The moving member of a 50 mm bore hydraulic cylinder joins the piston to a cross tube on the machine's pin. Take the piston's front face as zero and the cylinder's base as positive.

- Piston: 36 mm long, 19 mm bore with 0.5 mm chamfers, and a 19 × 2 mm O-ring inside from 6 to 8.8 mm. A DIN 985 M18 × 1.5 nut, 18.5 mm high, clamps it with about 33 kN.
- The closed stop is a flat face at +58 mm.
- Gland: 28.4 mm bore, with seals for a 28 mm f8 surface. Gland and piston both go on from the positive end.
- Cross tube: 30 mm outside, 50 mm long, axis at -341.5 mm, fixed for good.
- Push 33.8 kN, pull 23.2 kN, with pins 524 mm apart when extended.
- Outdoors, in mud; 1,500 a year.

Seals need a hard, smooth surface, so I buy C45 bar already ground and chromed, and turn only its ends. It is not induction hardened, because one end is welded.

The piston bears on a shoulder. A 20 degree lead-in protects the gland's seals and leaves the shoulder 26.2 mm across, or 224 mm² outside the piston's chamfer. Clamp load plus the piston's 28.9 kN share of the push gives at most 276 MPa.

The stem's seat is 18.94 mm, and its thread is 18 mm so the O-ring passes over it. The thread starts at 35 mm, inside the piston, so the nut can clamp. Clamp load and pull together put at most 287 MPa on the 15.8 mm relief. The stem ends at 58 mm as the closed stop.

The far end is bevelled at 30 degrees to a 14 mm tip for a groove weld, which also removes the chrome. A 1.5 mm deep cope locates the tube.

CAD program (build123d, mm):

```python
"""Rod. Its origin is the shoulder that the piston bears on."""

import math
from build123d import *

ROD_D = 28
STROKE = 90
LEAD = math.tan(math.radians(20))  # slope of the lead-ins that seals pass
BEVEL = math.tan(math.radians(30))  # slope of the weld bevels, which leave the torch 60 degrees
SEAL_LEAD = 2.5  # length of the lead-ins of bore and rod, ISO 5597
RELIEF_W = 3
EYE_D = 30
ROD_EYE_AT, ROD_EYE_W = -214.5, 50
SEAL_GROOVE = 8
ROD_BAND_W = 15
LAND = 2
ROD_SEAL_AT = 10
ROD_BAND_AT = ROD_SEAL_AT + SEAL_GROOVE + LAND
GLAND_L = ROD_BAND_AT + ROD_BAND_W + LAND
PISTON_L = 36
PISTON_AT = GLAND_L + STROKE
STEM_D, STEM_PLAY, STEM_L, STEM_LEAD = 19, 0.06, 58, 2  # the piston's seat, and its lead-in for the O-ring
STEM_THREAD = 18  # M18 x 1.5: smaller than the seat, so that the O-ring clears it
STEM_RELIEF_D, STEM_CHAMFER = 15.8, 1.2
STEM_THREAD_AT = PISTON_L - 1  # the thread starts under the piston, so the nut can clamp it
TIP_D, COPE = 14, 1.5  # the rod is bevelled down to this tip for a groove weld, and coped to locate its eye
TIP_L = (ROD_D - TIP_D) / 2 / BEVEL
ROD_L = PISTON_AT - (ROD_EYE_AT + EYE_D / 2 - COPE)  # from the shoulder
UP = (Align.CENTER, Align.CENTER, Align.MIN)
DOWN = (Align.CENTER, Align.CENTER, Align.MAX)


def rim(part, d, z):
    """The circular edge of diameter d at height z."""
    return part.edges().filter_by(GeomType.CIRCLE).filter_by(lambda e: abs(2 * e.radius - d) + abs(e.arc_center.Z - z) < 0.01)


seat, seat_end = (STEM_D - STEM_PLAY) / 2, STEM_THREAD_AT - RELIEF_W
with BuildPart() as rod:
    with BuildSketch(Plane.XZ):
        Polygon((0, -ROD_L), (TIP_D / 2, -ROD_L), (ROD_D / 2, TIP_L - ROD_L), (ROD_D / 2, -SEAL_LEAD), (ROD_D / 2 - SEAL_LEAD * LEAD, 0),
                (seat, 0), (seat, seat_end - STEM_LEAD), (seat - STEM_LEAD * LEAD, seat_end), (0, seat_end), align=None)
    revolve(axis=Axis.Z)
    Cylinder(STEM_RELIEF_D / 2, STEM_THREAD_AT, align=UP)
    with Locations((0, 0, STEM_L)):
        Cylinder(STEM_THREAD / 2, STEM_L - STEM_THREAD_AT, align=DOWN)
    chamfer(rim(rod, STEM_THREAD, STEM_L), STEM_CHAMFER)
    with Locations((0, 0, ROD_EYE_AT - PISTON_AT)):
        Cylinder(EYE_D / 2, ROD_EYE_W, rotation=(0, 90, 0), mode=Mode.SUBTRACT)

result = rod.part
```
